Lower long member of a cabinet frame on a transport robot. Datum: the middle of its length, on its centre line.
- Ends: a 40 mm square post at each end, inner faces 596 mm apart. An M8 screw comes through each post and enters the rail by 20 mm.
- Inner side: two cross rails, 40 x 40, butt against it at x = ±220. Each is held by an M8 screw that comes through from the outer side. These carry the rail.
- Below: a floor sheet, held by M5 screws at x = ±120.
- Above: two M5 screws at x = ±170, whose heads a side panel hooks over.
- Load: up to 780 N down at one end.
- 1,000 a year; visible, indoors.

Screws arrive here from four directions, so the section needs metal on its centre lines. A 40 x 40 profile in 6063-T6 with a cross of 7 mm webs and a solid core has it. It is sawn to 596 mm, drilled and tapped in a jig, then anodised.

The core takes an M8 thread 23 mm deep in each end, 3 mm more than the screw enters. The four M5 threads above and below run 12 mm deep into the upright web, where a plain wall would offer 3.5 mm. Two 9 mm holes pass sideways at x = ±220 for the cross rails' screws.

The worst bending is over a cross rail, 78 mm from the loaded end: 780 x 78 / 6,840 = 9 MPa. The sideways holes lie at mid-height, where bending stress is least.

The pattern is symmetrical about the middle, so one rail serves both sides of the cabinet.

The model, in build123d:

```python
"""Bottom rail."""

import math
from build123d import *

module_holes = [(x, y) for x in (-220, 220) for y in (-150, 150)]
bar, bar_wall, bar_web, bar_corner = 40, 3.5, 7, 2
post_x = 318
floor_holes = (-120, 120)
peg_holes = (-170, 170)
rail_thread = 23
face_thread = 12
pitches = {3: 0.5, 4: 0.7, 5: 0.8, 6: 1, 8: 1.25, 10: 1.5, 12: 1.75}
clear = {3: 3.4, 4: 4.5, 5: 5.5, 6: 6.6, 8: 9, 10: 11}
CUT, BOTH = Mode.SUBTRACT, (-1, 1)
ALONG_Y = Plane.XZ  # sketches in x and z; distances count toward -y
ALONG_X = Plane.YZ  # sketches in y and z; distances count toward +x


def outline(corners):
    """A sketch through corners (x, y) or (x, y, radius)."""
    spots, runs = [Vector(*c[:2]) for c in corners], []
    for k, (corner, here) in enumerate(zip(corners, spots)):
        if len(corner) < 3 or corner[2] <= 0:
            runs.append([here])
            continue
        back, on = (spots[k - 1] - here).normalized(), (spots[(k + 1) % len(spots)] - here).normalized()
        half, radius = math.radians(back.get_angle(on)) / 2, corner[2]
        reach, crown = radius / math.tan(half), radius / math.sin(half) - radius
        runs.append([here + back * reach, here + (back + on).normalized() * crown, here + on * reach])
    with BuildSketch(mode=Mode.PRIVATE) as sketch:
        with BuildLine():
            for before, run in zip(runs[-1:] + runs, runs):
                if (before[-1] - run[0]).length > 1e-6:
                    Line(before[-1], run[0])
                if len(run) == 3:
                    ThreePointArc(*run)
        make_face()
    return sketch.sketch


def oblong(xs, ys, r=0):
    (x0, x1), (y0, y1) = sorted(xs), sorted(ys)
    return [(x0, y0, r), (x1, y0, r), (x1, y1, r), (x0, y1, r)]


def about(middle, size):
    return middle - size / 2, middle + size / 2


def prism(corners, start, end, on=Plane.XY, draft=0, mode=Mode.ADD):
    """An outline on a plane, extruded between two distances; with draft it narrows toward the end."""
    way = 1 if end > start else -1
    solid = extrude(outline([(c[0], way * c[1], *c[2:]) for c in corners]), abs(end - start), dir=(0, 0, 1), mode=Mode.PRIVATE).solid()
    if draft:
        solid = solid.draft([face for face in solid.faces() if abs(face.normal_at().Z) < 0.5], Plane.XY, draft)
    add(on.location * Pos(0, 0, start) * Rot(90 - 90 * way, 0, 0) * solid, mode=mode)


def turned(profile, at=((0, 0),), on=Plane.XY, mode=Mode.ADD):
    """A profile of (radius, height), revolved about the plane's normal at each spot."""
    solid = revolve(Plane.XZ * outline(profile), Axis.Z, mode=Mode.PRIVATE).solid()
    add([on.location * Pos(*spot) * solid for spot in at], mode=mode)


def rod(d, start, end, at=((0, 0),), on=Plane.XY, draft=0, mode=Mode.ADD):
    tip = d / 2 - abs(end - start) * math.tan(math.radians(draft))
    turned([(0, start), (d / 2, start), (tip, end), (0, end)], at, on, mode)


def holes(d, start, end, at=((0, 0),), on=Plane.XY):
    rod(d, start, end, at, on, mode=CUT)


def tapped(m, mouth, end, at=((0, 0),), on=Plane.XY):
    """Blind threads from mouth to end; the core hole runs three pitches further, to the drill's point."""
    way, core = math.copysign(1, end - mouth), round(m - pitches[m], 1) / 2
    floor = end + way * 3 * pitches[m]
    turned([(0, mouth), (m / 2, mouth), (m / 2, end), (core, end), (core, floor), (0, floor + way * 0.6 * core)], at, on, CUT)


inner_x = post_x - bar / 2


def bar_section():
    """The smooth 40 x 40 profile: its outline, and four voids round a cross of webs with a solid core."""
    near, far, core = bar_web / 2, bar / 2 - bar_wall, bar_web
    void = [(core, near), (far, near, 1), (far, far, 1), (near, far, 1), (near, core)]
    return oblong(about(0, bar), about(0, bar), bar_corner), [[(a * c[0], b * c[1], *c[2:]) for c in void] for a in BOTH for b in BOTH]


def profile(start, end, on=ALONG_X):
    rim, voids = bar_section()
    prism(rim, start, end, on)
    for void in voids:
        prism(void, start, end, on, mode=CUT)


def tapped_rail(half):
    profile(-half, half)
    for side in BOTH:
        tapped(8, side * half, side * (half - rail_thread), on=ALONG_X)


with BuildPart() as rail:
    tapped_rail(inner_x)
    holes(clear[8], -bar, bar, [(x, 0) for x, y in module_holes if y > 0], ALONG_Y)
    tapped(5, -bar / 2, face_thread - bar / 2, [(x, 0) for x in floor_holes])
    tapped(5, bar / 2, bar / 2 - face_thread, [(x, 0) for x in peg_holes])

result = rail.part
```
